This part closes the back of a 48 V server connector after its cables are finished at both ends, and backs the two live plates inside. Sizes in mm from the connector's axis: x right, y forward, z up.
- Body's rear face: y −7, 26 × 24. Its spigot runs to y −11.7, x −11.1 to 12.9, z ±10.1, with a recess z ±3.7 beyond x 11.1. Barbs at x −2.5 to 5 reach z ±10.75, front faces at y −9.6.
- Plates, 2 thick, stand at x ±5.7 to ±7.7, back to y −25.5. The right one ends at z 5.7; the left one's pad crosses over it from z 7.3.
- Two sleeved cable pairs leave to the right, y −26 to −12, z ±4.4 to ±9.8.
- Each pair may be pulled or pushed sideways with 136 N; each plate may be pushed back with 136 N.
- Room behind: to y −33. V-0 plastic, 50,000 a year.

The cables already carry their end fittings, so the cover can't be threaded over them. I leave its right side open and slide it on from behind.

It is injection moulded in PA6-GF30 V0 with 1.8 mm walls; one slide forms the cable side and the two snap grooves. The barbs catch about 0.55 mm behind the wall, so no screws are needed.

Two 1.2 mm ribs cross the inside at z ±3. Slots in them hold the plates sideways, and the slots' floors, 0.15 behind the plates, take the backward push. A pull on the cables then passes through the ribs to the left wall, which bears on the spigot. A push goes through a post between the cable exits, which reaches into the spigot's recess.

A shelf fills most of the 1.6 mm between the right plate's top and the pad that crosses it.

CAD program (FreeCAD, mm):

```python
"""Cover."""

import math

import FreeCAD as App
import Part
from FreeCAD import Vector

WIDTH, HEIGHT, CORNER, DRAFT = 26, 24, 0.8, 0.5
SEAM_Y = -7
BACK_Y = -28
WALL = 1.8
FILLET = 0.5
PLAY = 0.1
SPIGOT_Y, BARB_X, BARB_Y, BARB, BARB_PLAY = -11.7, (-2.5, 5), -9.6, 0.65, 0.1
RIB, RIB_Y, RIB_Z, RIB_LEAD, LEAD = 1.2, -13, 3, 0.9, 0.4
POST_H = 2 * RIB_Z + RIB  # the cover's post reaches into the spigot's side, and takes a push along the cables
PLATE_PLAY, END_PLAY, SHELF_PLAY = 0.2, 0.15, 0.25  # in the cover; a plate's play lies on the side that the contact force doesn't load
PLATE_T = 2
PLATE_R = 1.8
PLATE_X = 5.7
WEB_Z = 5.7
PAD_W = 13
PAD_Y = -19
PAD_Z = 7.3

floor_y, inside_z = BACK_Y + WALL, HEIGHT / 2 - WALL
slope = math.tan(math.radians(DRAFT))
origin = Vector(0, 0, 0)


def raised(x0, x1, z0, z1, y):
    """A rectangle by its sides, raised from the cover's floor to y with draft."""
    d = (y - floor_y) * slope
    return Part.makeWedge(x0, floor_y, z0, z0 + d, x0 + d, x1, y, z1, z1 - d, x1 - d)


def top_edges(shape):
    """The edges of the face with the highest y"""
    return max(shape.Faces, key=lambda face: face.CenterOfMass.y).Edges


def barb_grooves():
    """The two grooves inside the cover that take the barbs; they run out at the cable side"""
    y0, y1 = SPIGOT_Y, BARB_Y + BARB_PLAY
    z0, z1 = HEIGHT / 2 - 2 * WALL, HEIGHT / 2 - WALL + BARB
    length = WIDTH / 2 - BARB_X[0] + 1
    sections = []
    for x, d in ((0, 0), (length, length * slope)):
        x += BARB_X[0] - 0.3
        sections.append(Part.makePolygon([
            Vector(x, y0 - d, z0 - d), Vector(x, y1 + d, z0 - d),
            Vector(x, y1 + d, z1 + d), Vector(x, y0 - d, z1 + d),
            Vector(x, y0 - d, z0 - d),
        ]))
    groove = Part.makeLoft(sections, True, True)
    return [groove, groove.mirror(origin, Vector(0, 0, 1))]


# the shell runs on past the cable side, where it is cut off later
inset = (SEAM_Y - BACK_Y) * slope
left, top = -WIDTH / 2, HEIGHT / 2
corner_x, corner_z = left + CORNER, top - CORNER
cover = Part.makeWedge(
    corner_x, BACK_Y, inset - top, -top, corner_x,
    WIDTH, SEAM_Y, top - inset, top, WIDTH,
)
far_side = Part.makeWedge(
    left + inset, BACK_Y, -corner_z, -corner_z, left,
    corner_x, SEAM_Y, corner_z, corner_z, corner_x,
)
profile = Part.Face(Part.makePolygon([
    Vector(left + inset, BACK_Y, corner_z), Vector(corner_x, BACK_Y, corner_z),
    Vector(corner_x, SEAM_Y, corner_z), Vector(left, SEAM_Y, corner_z),
    Vector(left + inset, BACK_Y, corner_z),
]))
corner = profile.revolve(Vector(corner_x, 0, corner_z), Vector(0, 1, 0), 90)
cover = cover.multiFuse([far_side, corner, corner.mirror(origin, Vector(0, 0, 1))]).removeSplitter()

inset = (SEAM_Y - floor_y) * slope
cavity = Part.makeWedge(
    left + WALL + inset, floor_y, inset - inside_z, -inside_z, left + WALL,
    1.5 * WIDTH, SEAM_Y, inside_z - inset, inside_z, 1.5 * WIDTH,
)
cavity = cavity.makeFillet(FILLET, [e for e in cavity.Edges if e.CenterOfMass.y < SEAM_Y - 0.1])
cover = cover.cut(cavity)

# a post between the cable exits, which runs on beside the spigot
post = raised(WIDTH / 2 - WALL - 1.5 * PLAY, WIDTH / 2 + WALL, -POST_H / 2, POST_H / 2, SEAM_Y - LEAD)
cover = cover.fuse(post.makeChamfer(LEAD, top_edges(post)))

# two ribs from the post to the far wall, and a shelf between the poles
for z in (-RIB_Z, RIB_Z):
    cover = cover.fuse(raised(-(WIDTH - WALL) / 2, (WIDTH - WALL) / 2, z - RIB / 2, z + RIB / 2, RIB_Y))
web = raised(-RIB / 2, RIB / 2, RIB_Z, WEB_Z + RIB / 2, RIB_Y)  # ends inside the shelf, below its chamfer
shelf = raised(PLATE_R - PLATE_X, PLATE_X + PLATE_T + 1, WEB_Z + SHELF_PLAY, PAD_Z - SHELF_PLAY, RIB_Y)
shelf_edge = max(top_edges(shelf), key=lambda edge: edge.CenterOfMass.z)
cover = cover.fuse(web).fuse(shelf.makeChamfer(LEAD, [shelf_edge]))

cable_side = Part.makeBox(WIDTH, 4 * WIDTH, 4 * WIDTH, Vector(WIDTH / 2, -2 * WIDTH, -2 * WIDTH))
cover = cover.cut(cable_side).removeSplitter()
back = min(cover.Faces, key=lambda face: face.CenterOfMass.y)
cover = cover.makeFillet(FILLET, back.Edges)

# slots in the ribs hold the plates' webs against contact force and cable pull; their floors take the mating force
inner, outer, seat_y = PLATE_X, PLATE_X + PLATE_T + PLATE_PLAY, PAD_Y - PAD_W / 2 - END_PLAY
points = [
    (inner, seat_y), (outer, seat_y), (outer + PLAY, RIB_Y - 2 * RIB_LEAD), (outer + RIB_LEAD, RIB_Y),
    (inner - RIB_LEAD, RIB_Y), (inner - PLAY, RIB_Y - 2 * RIB_LEAD), (inner, seat_y),
]
slot = Part.Face(Part.makePolygon([Vector(x, y, -(RIB_Z + RIB)) for x, y in points]))
slot = slot.extrude(Vector(0, 0, 2 * (RIB_Z + RIB)))
cover = cover.cut(slot).cut(slot.mirror(origin, Vector(1, 0, 0)))
for groove in barb_grooves():
    cover = cover.cut(groove)

result = cover
Part.show(result)
```
